Inside each arm of our serving robot something must carry the tray; the visible arm is only a shell. Datum: the elbow's corner, where the upright and forward centre lines cross.

- Shoulder: a 30 mm square bar, centred 218 mm up, with a 20.2 mm upright bore through it and a 5 mm fore-and-aft hole for a spring pin.
- Tray: it rests on a support whose underside is 10 mm above the forward line. M5 bolts come down 224 and 298 mm ahead. Each has a steel sleeve, 7 mm outside, that enters from below and must bear under the top wall.
- Elbow shell: a ball of 68 mm inside diameter between 60 mm cuffs.

A guest may lean on the tray's front rim, 378 mm ahead, with 246 N before the robot, its casters trailing, starts to tip. When it has just backed up, its casters point forward and it stands up to 435 N. Tray and payload add 128 N, 220 mm ahead. Assume one arm takes it all. Leads run alongside. Steam gets in. 240 a year.

The lean makes up to 435 x 0.378 = 164 N m in the upright part, and tray and payload add 128 x 0.22 = 28. The shoulder bore sets the outside at 20 mm. With a 2 mm wall the section modulus is 464 mm³ and the stress 192,000 / 464 = 414 MPa. S235 would yield, so I take S355 tube, bent once and zinc plated. But S355 yields at 355 MPa, so with that wall it would be overloaded by 17% and could bend under a hot meal. The wall is therefore 4 mm with the same outside: that gives 684 mm³ and 281 MPa.

A bend of 40 mm radius keeps the tube inside the elbow's ball: its inner side passes 27 mm from the corner, where the ball allows 34. One piece also means no weld at the most loaded corner.

The tube rises 236 mm, 3 mm past the top of the shoulder bar, and is cross-drilled 5 mm for the pin. It runs 312 mm forward, 14 mm past the front bolt. A rubber plug closes the front end against steam. The present one is for a 16 mm bore, so I ask its designer for one that suits 20 x 4 tube, with its 12 mm bore.

The bolt holes are 5.5 mm in the top wall but 7.2 mm in the bottom wall, so the sleeve slips in and bears under the top. Tightening then can't flatten the tube. The sleeve is 17.5 mm long and ends 2.6 mm below the tube, where the M5 x 40 bolt still reaches right through its nut. The stress at the rear bolt is about 180 MPa, lower than in the upright.

The part in build123d (millimetres):

```python
"""Arm tube. From the elbow's corner: up to the shoulder bar, and forward under the tray."""

from build123d import *

UP = (0, 0, 1)
LEFT = (1, 0, 0)
AFT = (0, 1, 0)
HANGING = (Align.CENTER, Align.CENTER, Align.MAX)
CLEAR = {3: 3.4, 4: 4.5, 5: 5.5, 6: 6.6}  # ISO 273 clearance holes
BAR = 30
BAR_Z = 1105
ARM_Y = -20
ELBOW_Z = 887
TUBE_D = 20
TUBE_WALL = 4  # with 2 the upright part would yield under a guest's lean
TUBE_R = 40
TUBE_REACH = 312
PIN_D = 5
TUBE_RISE = BAR_Z + BAR / 2 + 3 - ELBOW_Z
TRAY_BOLTS_Y = (-244, -318)
CRUSH_HOLE = 7.2


def facing(origin, way, x_dir=None):
    """A plane at origin whose z points along way."""
    return Plane(origin, x_dir or (AFT if abs(Vector(way).X) > 0.99 else Vector(LEFT) - Vector(way) * Vector(way).X), way)


def place(origin, way=UP, x_dir=None):
    return Location(facing(origin, way, x_dir))


with BuildPart() as part:
    with BuildLine():
        FilletPolyline((0, 0, TUBE_RISE), (0, 0, 0), (0, -TUBE_REACH, 0), radius=TUBE_R)
    with BuildSketch(Plane.XY.offset(TUBE_RISE)):
        Circle(TUBE_D / 2)
        Circle(TUBE_D / 2 - TUBE_WALL, mode=Mode.SUBTRACT)
    sweep()
    with Locations(place((0, 0, BAR_Z - ELBOW_Z), AFT)):
        Cylinder(PIN_D / 2, 2 * TUBE_D, mode=Mode.SUBTRACT)
    with Locations([(0, y - ARM_Y) for y in TRAY_BOLTS_Y]):
        Cylinder(CLEAR[5] / 2, 2 * TUBE_D, mode=Mode.SUBTRACT)
        Cylinder(CRUSH_HOLE / 2, TUBE_D, align=HANGING, mode=Mode.SUBTRACT)

result = part.part
```
